- Turns an air barrel up and down: it passes a gear wheel's torque to the barrel's arm.
- Datum: the arm's inner face, on the tilt axis; distances run outward.
- Arm: 6 mm mild steel with a 30.2 mm hole; the joint is permanent.
- Bearing: 30 mm polymer bush from 7 to 27 mm.
- Gear wheel: 28 to 48 mm, bore 25 mm, with a keyway for a square-ended 8 × 7 mm key, filed to 19.7 mm long. An end washer and an M8 × 20 screw must clamp it without play.
- Inside the arm, a flexible air hose begins 15 mm away.
- Peak torque 85 N m, in both directions, over a 90° swing.
- Damp, with some disinfectant mist.
- 40 a year.

The shaft is welded to the arm and carries a key, so I choose S355: it welds readily and is stronger than ordinary mild steel. It is turned from bar.

A head of 40 mm diameter and only 4 mm thick bears on the arm's inner face. It sets the shaft square for welding, and stays 11 mm clear of the hose. The 30 mm journal then runs through the arm and into the bush. From 23 mm on it is turned down to a 29 mm neck, which ends in a shoulder at 28 mm. There the diameter drops to 25 mm for the wheel.

That seat is 19.5 mm long against the wheel's 20, so the end washer pulls on the wheel and not on the shaft. An M8 thread, 20 mm deep, takes the screw.

The keyseat is open at the end, so the key can be slid in from outside. Its round inner end runs 4 mm past the shoulder, and so 3 mm under the bush. On a full 30 mm journal its sharp edges would scrape the polymer at every swing; on the neck they stay 0.5 mm clear of it. The bush runs on the whole journal from 7 to 23 mm, which is 16 of its 20 mm. At 85 N m the key pushes with 6.8 kN. Over the 3 × 19.7 mm of flank that stands in the wheel, that is 115 MPa.

CAD program (FreeCAD, mm):

```python
"""Tilt shaft."""

import FreeCAD as App
import Part
from FreeCAD import Vector

LEAD = 0.5  # lead-in chamfer
END_THREAD = 20
ARM_Y = 126
WHEEL_Y = 154
WHEEL_T = 20
TILT_JOURNAL = 30
TILT_SEAT = 25
TILT_SHOULDER = WHEEL_Y - ARM_Y
TILT_NECK = 5  # the journal's end is turned down over this length: the keyseat's edges there clear the bush
UP = Vector(0, 0, 1)


def turned(profile):
    """Revolves corners (radius, position along the axis)."""
    points = [Vector(u, 0, v) for u, v in profile]
    face = Part.Face(Part.makePolygon(points + points[:1]))
    return face.revolve(Vector(0, 0, 0), UP, 360)


def end_hole(z, way, d=8, deep=END_THREAD):
    """A thread in a shaft's end, with the drill's run-out."""
    core = {6: 2.5, 8: 3.4}[d]
    return turned([(0, z), (d / 2, z), (d / 2, z + way * deep), (core, z + way * deep),
                   (core, z + way * (deep + 4)), (0, z + way * (deep + 6))])


def keyseat(x, depth, half, low, high):
    """A slot along z, round at its low end and open at the high one."""
    a, b = Vector(x, -half, low), Vector(x, half, low)
    c, d = Vector(x, half, high), Vector(x, -half, high)
    wire = Part.Wire([
        Part.Arc(a, Vector(x, 0, low - half), b).toShape(),
        Part.LineSegment(b, c).toShape(),
        Part.LineSegment(c, d).toShape(),
        Part.LineSegment(d, a).toShape(),
    ])
    return Part.Face(wire).extrude(Vector(depth, 0, 0))


r, R, shoulder = TILT_SEAT / 2, TILT_JOURNAL / 2, TILT_SHOULDER
end = shoulder + WHEEL_T - 0.5
neck = shoulder - TILT_NECK

part = turned([(0, -4), (19, -4), (20, -3), (20, 0), (R, 0), (R, neck), (R - LEAD, neck + LEAD), (R - LEAD, shoulder), (r, shoulder),
               (r, end - LEAD), (r - LEAD, end), (0, end)])
part = part.cut(end_hole(end, -1))
part = part.cut(keyseat(r - 4, R - (r - 4), 4, shoulder, end + 4))

result = part.removeSplitter()
Part.show(result)
```
